Grease must stay in, and dirt and fingers out, where the thumb of a prosthetic hand turns on its worm wheel. A control board behind the thumb needs shielding too. Datum: wrist axis, z from the base plate's underside, x to the thumb, y to the back.

- Base plate: top at z = 6; two 1.5 mm holes at (7.5, -16.3) and (26.5, -16.3).
- Thumb wheel: 19.1 mm across, centre (17, -9.6, 8.2), axis leaning back 10°. The thumb's cover starts 2.4 mm above that centre along the axis, but from 28° to 230°, counted from the thumb toward the back, it is cut away up to 6.1 mm to pass over the worm's hood. The thumb points along x and turns 95° from there toward the palm. On the board's side it sweeps a radius of 13.5 mm, up to z = 53.
- Worm: 9.5 mm across, along x at y = 3, z = 6, in a housing with its top at z = 10, from y = -1 to 9.5 and from x = 10.75. Its 3.95 mm shaft leaves toward -x.
- Board: front face at y = 18. Two wire pairs, one to the thumb and one to the motor that turns it, must pass, with slack.
- Round the screen: the metal frame reaches x = 3.5 up to z = 47, slants to x = 8 at z = 53.2 and lies over the screen from there. The back cover's inside runs from x = 24 at z = 10 to x = 36 at z = 53.
- No load but a finger's push. 300 a year.

Three jobs meet here: a ring round the wheel, a hood over the worm and a screen before the board. Printed in PA12 they are one piece, with no mould to pay for at 300 a year.

The ring runs from 10.6 to 12.6 mm radius, about 1 mm clear of the wheel. Its top is cut at the wheel's own slant, 5.7 mm above the wheel's centre. A ring that ended under the lowest part of the thumb's cover would leave 4.1 mm open where the cover is cut away, and as the thumb turns to the palm, up to 100° of that gap comes round to the open side, where dirt would reach the teeth. The cover's designer is therefore asked to cut it back to 6.1 mm all round, which leaves its floor 1 mm thick under the thumb; without that cut the cover doesn't go on over this ring. The ring then lies 0.4 mm under the cover, and on the open side the gap stays below 1 mm even where the cover's edge falls just inside the ring. On the frame's side, from y = -11 to -2, the ring dips to 2.8 mm to let in two screws: the M4 that holds the thumb on its axle, and the M2 of the coupling on the worm's shaft, which comes in aslant over the ring. The 3.3 mm left open there face the inside of the hand. The hood's underside is at z = 11, a quarter of a millimetre over the worm, and it is 0.8 mm thick. The ring is relieved 0.3 mm round the worm's shaft, which would otherwise rub on it.

The screen is 3 mm thick from the hood to z = 36, and tapers to 1.1 mm at z = 41. It stands with its back at y = 11.4 low down and steps to 13.8 higher up, since the leaning thumb sweeps further back there. A bay of 10 x 18 mm lets the wire pairs through. Two gussets stiffen its foot. Beside the bay only some 14 mm of its width is left: at 1.1 mm thick all the way up, about 1.5 N at z = 48 would bend it the 4.2 mm back onto the board. With the 3 mm, 10 N there bends it about 2.5 mm. The added thickness is at its back, where the back cover is narrower, so the screen's foot ends at x = 22.9 to stay clear. Two 1.4 mm pegs locate the guard while it is bonded down.

The part in OpenSCAD (millimetres):

```openscad
// Wheel guard.

$fn = 96;
eps = 0.01;

THUMB_X = 17;  // the axis that the thumb turns about
THUMB_LEAN = 10;
GAP = 0.3;
MODULE = 0.7;
WHEEL_TEETH = 25;
WORM_D = 9.5;
WORM_L = 7.4;
WORM_PITCH_D = WORM_D - 2 * MODULE;
CENTRES = (WORM_PITCH_D + MODULE * WHEEL_TEETH) / 2;
BUSH_L = 2;
BUSH_FLANGE_T = 0.5;
DRIVE_BORE = 4;
LIMB_IN = WORM_L / 2 + 0.05 + BUSH_FLANGE_T;  // 0.1 of end play
LIMB_OUT = LIMB_IN + BUSH_L;
DRUM_RELIEF = 6.1;  // the thumb's cover must be cut back to this height above the wheel's centre all round, not only from 28 to 230 degrees
BASE_T = 6;
TURN_Y = 3;  // the axis of the thumb's turning worm
TURN_Z = 6;
HOUSING_Y = [-1, 9.5];
HOUSING_TOP = 10;
WORM_PIT_W = WORM_D + 0.7;  // the turning worm comes up at the back of its pit, and then goes forward into the wheel's throat
GUARD_R = [10.6, 12.6];
GUARD_PEGS = [215, 325];
GUARD_DIP_Y = [-2.5, 7];  // from the wheel's centre, square to its axis
GUARD_DIP_Z = 2.8;  // and along it
GUARD_HOOD_X = [8.2, 27.6];
GUARD_HOOD_Z = [11, 11.8];
GUARD_POSTS = [33, 130];  // the posts stand between these angles, where the thumb's cover is cut away at every turn
GUARD_WALL_T = 1.1;
GUARD_WALL_LINE = [[HOUSING_Y[1], HOUSING_TOP], [HOUSING_Y[1], 31, 6], [13.8, 41, 6], [13.8, 53]];  // [y, z, radius]; its front lies GUARD_WALL_T before this line
GUARD_WALL_BACK = [[11.4, HOUSING_TOP], [11.4, 31, 6], [13.8, 36.6, 6], [13.8, 53]];  // [y, z, radius] of its back: 3 thick low down, against a finger's push
GUARD_WALL = [
    [4, HOUSING_TOP], [22.9, HOUSING_TOP], [27.6, 27], [31, 42], [35, 53], [9.5, 53],
    [4, 46.5], [4, 41], [14, 41, 3], [14, 23, 3], [4, 23]
];  // [x, z, radius]
SEAM = 0.2;
BOARD_Y = 19;

function polar(r, degrees) = r * [cos(degrees), sin(degrees)];
function both(width, middle = 0) = [middle - width / 2, middle + width / 2];
function unit(v) = v / norm(v);
function xy(c) = [c[0], c[1]];

// The points of an arc of radius r that rounds the corner p between a and b.
function arc(a, p, b, r) =
    let (
        u = unit(a - p),
        v = unit(b - p),
        half = acos(u * v) / 2,
        centre = p + unit(u + v) * r / sin(half),
        first = p + u * r / tan(half) - centre,
        start = atan2(first[1], first[0]),
        sweep = (180 - 2 * half) * sign(cross(p - a, b - p)),
        steps = ceil($fn * abs(sweep) / 360)
    )
    [for (i = [0 : steps]) centre + polar(r, start + sweep * i / steps)];

WHEEL_CENTRE = [THUMB_X, TURN_Y - CENTRES * cos(THUMB_LEAN)];
GUARD_HOLES = [for (a = GUARD_PEGS) WHEEL_CENTRE + polar((GUARD_R[0] + GUARD_R[1]) / 2, a)];

low = GUARD_HOOD_Z[0];
high = GUARD_HOOD_Z[1];
front = HOUSING_Y[0];
back = HOUSING_Y[1];

// A polygon through corners [u, v] or [u, v, radius].
module figure(corners) {
    n = len(corners);
    polygon([
        for (i = [0 : n - 1])
            let (c = corners[i])
            each len(c) > 2
                ? arc(xy(corners[(i + n - 1) % n]), xy(c), xy(corners[(i + 1) % n]), c[2])
                : [c]
    ]);
}

module block(x, y, z) {
    translate([x[0], y[0], z[0]])
        cube([x[1] - x[0], y[1] - y[0], z[1] - z[0]]);
}

module disc(r, z) {
    translate([WHEEL_CENTRE[0], WHEEL_CENTRE[1], z[0]])
        cylinder(r = r, h = z[1] - z[0]);
}

// Places children on the thumb's axis, at the wheel's centre.
module turn_axis() {
    translate([THUMB_X, TURN_Y, TURN_Z])
        rotate([-THUMB_LEAN, 0, 0])
            translate([0, -CENTRES, 0])
                children();
}

module rim() {
    difference() {
        disc(GUARD_R[1], [BASE_T, 17]);
        turn_axis() {
            translate([0, 0, DRUM_RELIEF - 0.4])
                cylinder(d = 40, h = 20 - DRUM_RELIEF + 0.4);
            // lets in the thumb's M4 screw and the coupling's M2 screw
            block([-20, 0], GUARD_DIP_Y, [GUARD_DIP_Z, 20]);
        }
    }
}

// two posts carry the hood, which lies on the worm's housing and ends 9.9 from the wheel's centre, clear of the thumb's foot
module posts() {
    translate([0, 0, BASE_T])
        linear_extrude(high - BASE_T)
            intersection() {
                translate([GUARD_HOOD_X[0], front - 3])
                    square([GUARD_HOOD_X[1] - GUARD_HOOD_X[0], 4.5]);
                translate(WHEEL_CENTRE)
                    polygon([[0, 0], for (a = GUARD_POSTS) polar(30, a)]);
            }
}

module hood() {
    difference() {
        block(GUARD_HOOD_X, [front + 1, back], [HOUSING_TOP, high]);
        disc(GUARD_R[0] - 0.7, [HOUSING_TOP - eps, high + eps]);
    }
}

module wall() {
    intersection() {
        rotate([90, 0, 90])
            linear_extrude(40)
                figure([
                    each GUARD_WALL_BACK,
                    for (i = [len(GUARD_WALL_LINE) - 1 : -1 : 0])
                        let (c = GUARD_WALL_LINE[i])
                        len(c) > 2 ? [c[0] - GUARD_WALL_T, c[1], c[2]] : [c[0] - GUARD_WALL_T, c[1]]
                ]);
        translate([0, BOARD_Y, 0])
            rotate([90, 0, 0])
                linear_extrude(BOARD_Y)
                    figure(GUARD_WALL);
    }
}

module rib() {
    face = back - GUARD_WALL_T;
    rotate([90, 0, 90])
        linear_extrude(1.2, center = true)
            polygon([
                [back - 4.5, high], [back - 4.5, high - eps], [face + eps, high - eps],
                [face + eps, 22], [face, 22]
            ]);
}

difference() {
    union() {
        difference() {
            union() {
                rim();
                posts();
            }
            disc(GUARD_R[0], [BASE_T - eps, 17]);
            block([THUMB_X - LIMB_OUT - SEAM, 40], [front - SEAM, 20], [BASE_T - eps, HOUSING_TOP]);
            // clears the worm's shaft
            block([0, THUMB_X], both(DRIVE_BORE + 2 * GAP, TURN_Y), [BASE_T - eps, HOUSING_TOP]);
        }
        hood();
    }
    block(both(2 * LIMB_IN, THUMB_X), both(WORM_PIT_W, TURN_Y), [HOUSING_TOP - eps, low]);
}

wall();

for (x = both(LIMB_IN + LIMB_OUT, THUMB_X))
    translate([x, 0, 0])
        rib();

for (p = GUARD_HOLES)
    translate([p[0], p[1], BASE_T - 2])
        cylinder(d = 1.4, h = 2 + eps);
```
